Please design the mount between a quadcopter's flight controller and its wooden centre plate. The board weighs 9 g and carries the gyroscope, so motor vibration in the plate should reach it as little as possible. The motors turn at 16500 rpm in hover and 25400 rpm at full thrust.

Positions are from the plate's centre, x sideways, y to the rear. The board is 45 mm square with 5.5 mm cut corners, centred on the plate. Two 2 mm dowels stand up from the plate at (±5.66, 5.66) and locate the board; they should not be gripped. Under the board, two battery pins at (-20, ±1.25), 1 mm thick, stick out 0.8 mm. The motor leads are soldered in pairs of 0.7 mm holes, 2 mm apart, centred 25.8 mm out on each diagonal. All these joints must stay uncovered and off the plate.

There is no room for screws. Use is indoors; 25 are needed a year.

Soft foam with adhesive on both faces can both hold the board and keep vibration from it, and needs no screws. It is cut by laser from sheet with both liners on, so no tool has to be made for 25 a year.

The thickness is 2 mm. The battery pins stick out 0.8 mm, which leaves 1.2 mm between them and the plate.

Each board rests on four separate pads, 5 mm square and all alike, centred at (±13, ±13). That makes 100 pads a year. They end 15.5 mm from the centre lines and the nearest lead hole begins at 17.2 mm, which leaves 1.7 mm, so the squares can be placed by eye.

The dowels stand 5.8 mm clear of the nearest squares and guide the board alone.

The squares are small because a single pad of 33 × 44 mm, which also fits between the solder joints, is too stiff to keep motor vibration from the board. Soft foam has a modulus of about 0.1 MPa, so 1440 mm² of it, 2 mm thick, give 0.1 × 1440 / 2 = 72 N/mm, and the 9 g board resonates on that at 450 Hz. The motors shake the plate at 275 Hz in hover and 423 Hz at full thrust, so on such a pad the board shakes about 1.6 times as much as the plate in hover, and more at full thrust.

The four squares' 100 mm² give 5 N/mm and 119 Hz, which lets through about a quarter of the vibration in hover, and less at full thrust. The board's weight, 0.09 N, presses them down by only 0.02 mm. The model below is one of the four squares, with its own centre as the origin.

The part in CadQuery (millimetres):

```python
"""Board pad: one square of foam; four carry the board."""

import cadquery as cq

FOAM_SIDE = 5  # small, so that the board rests softly enough to keep vibration from the gyroscope

FOAM_T = 2

pad = cq.Workplane("XY").rect(FOAM_SIDE, FOAM_SIDE).extrude(FOAM_T)

result = pad
```
